A contactor's magnet moves four contact bridges through one sliding part, which also shows at the front whether they have closed. In mm at rest, x runs back from the cover's face; y and z start at the centre.

- Channel: x 13.85 to 22.15, y ±20.5, z ±5.15. Stroke 3 toward +y.
- Bridges: upright at x 17.5, 0.8 thick, waist 4, heads 5 wide. Faces under the pads y 16, 7.3, −1.4 toward +y; the fourth, y −11.3 toward −y, is picked up after 1.
- Spring behind each: bore at least 2.7, length 3.2 open and 2.2 closed, 2.3 N at most.
- Cover window: y −12.7 to −3, z ±3.
- Well behind it, through the arc shield to the channel: x 9.8 to 13.85, y −14.2 to −4.95, z ±3.
- Rear opening, x 22.15 to 23.35: y −20.5 to −10.9, z ±2.7.
- Armature: x 34.3 to 45.3, stroke 3.2; eye y −19.6 to −16.4, z ±2.2, +y corners cut 0.8. It joins blind, with this part up to 2 along its stroke, and must seat flat.
- 400 V between bridges; damp, 55 °C.
- Yearly: 1,000,000.

With only 0.15 mm of play above and below, the slider must not swell in damp air. Glass-filled PBT takes up little water. I mould it in a tool whose two halves part at mid height, so the bridge windows open up and down.

Each window is closed all round, which keeps plastic between neighbouring bridges. It is 4.2 mm wide for the 4 mm waist. A 5.2 mm wide entry lets the head through; it lies 2 mm in, beyond the 1 mm of working travel. A 2.4 mm pip centres the spring.

An arm reaches back to a tang of 3 x 4 mm, which has 0.2 mm of play along the stroke so that the poles can seat flat. It passes on the load of three main springs, 3 x 2.3 = 6.9 N. Its ramp steps back 2.1 mm, enough to find the eye from 2 mm away.

The flag is part of the same moulding, so it cannot disagree with the slider. Flag post, arm and bar are cored, mostly to 1.2 mm walls. The bar thins to 0.8 to 0.9 mm in front of the entries, and stays solid on either side of the fourth window, 2.9 and 3.3 mm thick, where it may sink.

The part in build123d (millimetres):

```python
"""Carrier."""

from build123d import *

DRAFT = 0.5
WALL = 1.2
PLAY = 0.2
END_ROOM = 0.5
PITCH = 8.7
MAIN_Y = (2 * PITCH, PITCH, 0)
AUX_Y = -PITCH
POLE_Y = (*MAIN_Y, AUX_Y)
FIN_Y = tuple(y - PITCH / 2 for y in POLE_Y)
COVER_T = 1
CHAMBER_W = 6.2
AUX_SHIFT, COIL_WALL = 2, 2  # the auxiliary contacts stand off from the third pole, into the coil's bay
AUX_WALL_Y = AUX_Y - CHAMBER_W / 2 - AUX_SHIFT
PARTITION_Y = (*FIN_Y[:3], AUX_WALL_Y - COIL_WALL / 2)
INNER_X = 51.8
STROKE, GAP = 3, 2
WIPE = STROKE - GAP
STRIP_T = 1.5
CONTACT_X = 17.5
TIP_T = 0.5
BRIDGE_W = 5
WAIST = 4
BRIDGE_T = 0.8
PEG_D = 2.4
PIP_H = 0.6
BRIDGE_RUN = 2  # narrow length of a bridge's window; its spring is solid before the bridge can leave it
BLADE_FACE = CHAMBER_W / 2 - STRIP_T  # from the middle of its pole
BRIDGE_SHUT = BLADE_FACE - 2 * TIP_T
SPRING_L = 3.2
POLES = [*((y, 1, y + BRIDGE_SHUT - GAP, SPRING_L) for y in MAIN_Y), (AUX_Y - AUX_SHIFT, -1, AUX_Y - AUX_SHIFT - BRIDGE_SHUT, SPRING_L - WIPE)]
FLAG_X, FLAG_Y, POST_Y, POST_Z = -0.8, (-10.4, -8.4), (-12, -6.5), 2.5
STEM_X, STEM_Y = (3, 6), PARTITION_Y[2] - WALL / 2 - STROKE - END_ROOM
BAR_X, BAR_Z, ARM_Y, TANG_Y, TANG_Z, TANG_LEAD = (14, 22), 5, (-20, -14.4), (-19.4, -16.4), 2, (8, 2.1)
TANG_CHAMFER = 0.8  # also in the armature's eye, where it leaves iron for the flux from the centre leg
BAR_END = 2 * PITCH + CHAMBER_W / 2
STACK = 11
CHEEK_X = 12
MAGNET_X = INNER_X - CHEEK_X
STACK_X = (MAGNET_X - STACK / 2, MAGNET_X + STACK / 2)


def boss(x, y, z, draft=DRAFT, radius=0, mode=Mode.ADD):
    """Extrudes the rectangle y by z from x[0] to x[1], narrowing by the draft."""
    with BuildSketch(Plane((x[0], sum(y) / 2, sum(z) / 2), x_dir=(0, 1, 0), z_dir=(x[1] - x[0], 0, 0))) as outline:
        Rectangle(abs(y[1] - y[0]), abs(z[1] - z[0]))
        if radius:
            fillet(outline.vertices(), radius)
    extrude(outline.sketch, abs(x[1] - x[0]), taper=draft, mode=mode)


def profile(*corners):
    """A face through corners (u, v), rounded where one is given as (u, v, radius)."""
    with BuildSketch() as outline:
        Polygon(*[c[:2] for c in corners], align=None)
        for u, v, radius in (c for c in corners if len(c) == 3):
            fillet(outline.vertices().sort_by_distance((u, v, 0))[0], radius)
    return outline.sketch


end_y, arm_x = BAR_END - STROKE - END_ROOM, STACK_X[0] - END_ROOM
stops = [(way, face + way * (SPRING_L - length)) for _, way, face, length in POLES]

def window(wide, y):
    with BuildSketch() as outline:
        with Locations((CONTACT_X, sum(y) / 2)):
            Rectangle(wide, abs(y[1] - y[0]))
    extrude(outline.sketch, BAR_Z, taper=-DRAFT, mode=Mode.SUBTRACT)

with BuildPart() as carrier:
    # Bar, flag post, and the arm that reaches back to the armature
    with BuildSketch():
        with Locations((sum(BAR_X) / 2, (ARM_Y[0] + end_y) / 2)):
            Rectangle(BAR_X[1] - BAR_X[0], end_y - ARM_Y[0])
    extrude(amount=BAR_Z, taper=DRAFT)
    with BuildSketch():
        add(profile((BAR_X[0] + 0.5, STEM_Y), (STEM_X[1], STEM_Y), (STEM_X[0], POST_Y[1]), (COVER_T, POST_Y[1]), (FLAG_X, FLAG_Y[1], 1),
                    (FLAG_X, FLAG_Y[0], 1), (COVER_T, POST_Y[0]), (BAR_X[0] + 0.5, POST_Y[0])))
    extrude(amount=POST_Z)
    boss((CONTACT_X, arm_x), ARM_Y, (0, POST_Z), 0)
    # The tang's ramp finds the armature's eye wherever the loose carrier stands, and draws it back
    with BuildSketch():
        add(profile((arm_x, TANG_Y[0]), (STACK_X[1], TANG_Y[0]), (STACK_X[1], TANG_Y[1] - TANG_LEAD[1]),
                    (STACK_X[1] - TANG_LEAD[0], TANG_Y[1]), (arm_x, TANG_Y[1])))
    extrude(amount=TANG_Z)
    rim = carrier.edges().group_by(Axis.Z).group(TANG_Z).sort_by(Axis.X)[-4:]
    chamfer(rim.sort_by(Axis.Y)[1:], TANG_CHAMFER)
    # Post, arm and bar are cored from both sides
    with BuildSketch(Plane.XY.offset(WALL / 2)):
        for x, y in [((COVER_T, BAR_X[0] + 0.5), (POST_Y[0], STEM_Y)), ((BAR_X[0], arm_x), ARM_Y),
                     *((BAR_X, (stop, stop + PITCH - BRIDGE_T - SPRING_L)) for _, stop in stops[1:3])]:
            with Locations((sum(x) / 2, sum(y) / 2)):
                RectangleRounded(x[1] - x[0] - 2 * WALL, y[1] - y[0] - 2 * WALL, 0.5)
    extrude(amount=BAR_Z, taper=-DRAFT, mode=Mode.SUBTRACT)
    # Each bridge enters by the wide place in its window and runs by its waist; a pip seats its spring
    for way, stop in stops:
        entry = stop - way * BRIDGE_RUN
        window(WAIST + PLAY, (stop, stop - way * (BRIDGE_T + SPRING_L)))
        window(BRIDGE_W + PLAY, (entry, entry - way * (BRIDGE_T + PLAY)))
    mirror(about=Plane.XY)
    with BuildSketch(*[Plane((CONTACT_X, stop - way * (BRIDGE_T + SPRING_L - PIP_H), 0), z_dir=(0, -way, 0)) for way, stop in stops]):
        Circle(PEG_D / 2)
    extrude(amount=2 * PIP_H)

result = carrier.part
```
